Four short feet lift the bottom rails of a steel cable reel off the ground.

- The rail is a level steel tube, 19 mm across, with its centre 25 mm above the floor.
- Under each foot goes a bought rubber pad, 21 mm across and 4 mm thick, with an M5 stud 5 mm long. Pads wear and must be replaceable.
- Reel, control case and a leaning operator press down with 423 N. On uneven ground two feet carry all of it, so allow 212 N on one.
- Wet ground, grit, road salt.
- Needed: 1200 a year.

The part fills the gap between pad and rail, so its base is 21 mm below the rail's centre. It is turned from mild steel, which welds to the rail, and is painted with the frame.

The diameter is 21 mm, the same as the pad, so the rubber is backed over nearly its whole face. A 19.2 mm cope forms a saddle for the tube. The stub ends 3 mm below the tube's centre, so the saddle holds the tube from both sides and leaves the weld open to the torch.

The M5 hole is 9 mm deep for a 5 mm stud. It stops 2.4 mm short of the saddle, which keeps the thread closed toward the weld. At 212 N the stress is below 1 MPa; the pad and the weld set the size, not strength.

The part in CadQuery (millimetres):

```python
"""Foot stub. z = 0 is its base, which lies on the pad 4 mm above the floor; z points up, and the rail runs along x."""

import cadquery as cq

TUBE = 19
COPE = TUBE + 0.2  # hole saw for the fishmouths
RAIL_Z = 25
FOOT_D = 21
FOOT_H = 4

# A round body with a lead-in at both ends
stub = (
    cq.Workplane("XY")
    .circle(FOOT_D / 2)
    .extrude(RAIL_Z - FOOT_H - 3)
    .faces("|Z")
    .edges()
    .chamfer(0.4)
)

# Fishmouth of the rail that is met
cope = (
    cq.Workplane("YZ", origin=(0, 0, RAIL_Z - FOOT_H))
    .circle(COPE / 2)
    .extrude(1.5 * TUBE, both=True)
)
stub = stub.cut(cope)

# Hole from the base inward
stub = stub.cut(cq.Workplane("XY").circle(5 / 2).extrude(9))

result = stub
```
